One top corner of a carrier's nose is open and wants closing. Work from the front plate's front face (x, forward), the carrier's middle plane (y) and the deck's top (z). The corner piece is a bent wall of 3 mm steel whose top edge is at z = 0. Its inner faces lie at x = 165 and y = 687, joined by a radius of 67 mm, and at the back it has a lip, bent at an inner radius of 3 mm, that reaches forward to x = 3 and inward to y = 642. Toward the middle lies the bumper's shelf, also 3 mm steel, with its top at z = −20 and its end edge at y = 410. At the back the shelf turns up to z = 0, between x = 2 and x = 5, and this upstand ends at y = 410 too. The top must be flush with the corner's edge, and no gap may be left above the shelf's end. It will be knocked and splashed, but carries nothing. One per carrier, 100 a year.

Two openings need closing: the top of the corner, and the 20 mm step down to the bumper's shelf. One bent piece does both and saves a loose strip and its weld.

I use 3 mm DC01, the thickness of both neighbours, so that the welds join equal sheet. The flat part lies inside the corner's wall, flush with its edge, and follows the 67 mm radius. Beside the corner's lip its rear edge stops at x = 7, which leaves 4 mm to the lip and 1 mm to the lip's inner radius. An edge at x = 7 all the way would also leave a 7 mm slot to the front plate between the lip and the shelf, and a 2 mm slit between the flange and the shelf's upstand, where no gap is allowed. So from y = 410 to y = 640 the flat and the flange reach back to x = 2, level with the back of the upstand. The flange then covers the upstand's end, and 2 mm are left to the front plate and to the end of the lip.

Along the inner edge a flange turns down, with its outer face at y = 410, where the shelf ends. It is 23 mm high: 20 mm for the step and 3 mm to cover the shelf's edge. Laser cutting gives the outline, and a single bend finishes it.

The model, in CadQuery:

```python
"""Near nose cap. The origin is the brief's, but x runs rearward and the corner lies on -y, so the brief's x and y are negative here."""

import math
import cadquery as cq

HALF_W = 690
DECK_Z = 475
NOSE_X, NOSE_R, NOSE_GAP, NOSE_T = -168, 70, 410, 3
BUMPER_Z = (245, 455)
REAR_X, STEP_Y = -2, 640  # the rear edge, level with the back of the bumper's upstand; from STEP_Y outward it stands clear of the corner's lip
side = -1

t, inner = NOSE_T, NOSE_GAP + 2 * NOSE_T
length = DECK_Z - BUMPER_Z[1] + t  # the flange's outside height
bend = math.sqrt(0.5)  # the middle of a quarter bend, as a share of its radius

plate = (
    cq.Workplane("XY")
    .polyline([
        (NOSE_X + t, side * inner),
        (REAR_X, side * inner),
        (REAR_X, side * STEP_Y),
        (-2 * t - 1, side * STEP_Y),
        (-2 * t - 1, side * (HALF_W - t)),
        (NOSE_X + t, side * (HALF_W - t)),
    ])
    .close()
    .extrude(-t)
    .edges("|Z and <X and <Y")
    .fillet(NOSE_R - t)
)

# The flange is bent down from the plate's inner edge
flange = (
    cq.Workplane("YZ", origin=(NOSE_X + t, 0, 0))
    .moveTo(side * inner, 0)
    .threePointArc(
        (side * (inner - 2 * t * bend), -2 * t * (1 - bend)),
        (side * (inner - 2 * t), -2 * t),
    )
    .lineTo(side * (inner - 2 * t), -length)
    .lineTo(side * (inner - t), -length)
    .lineTo(side * (inner - t), -2 * t)
    .threePointArc(
        (side * (inner - t * bend), -2 * t + t * bend),
        (side * inner, -t),
    )
    .close()
    .extrude(REAR_X - (NOSE_X + t))
)

result = plate.union(flange)
```
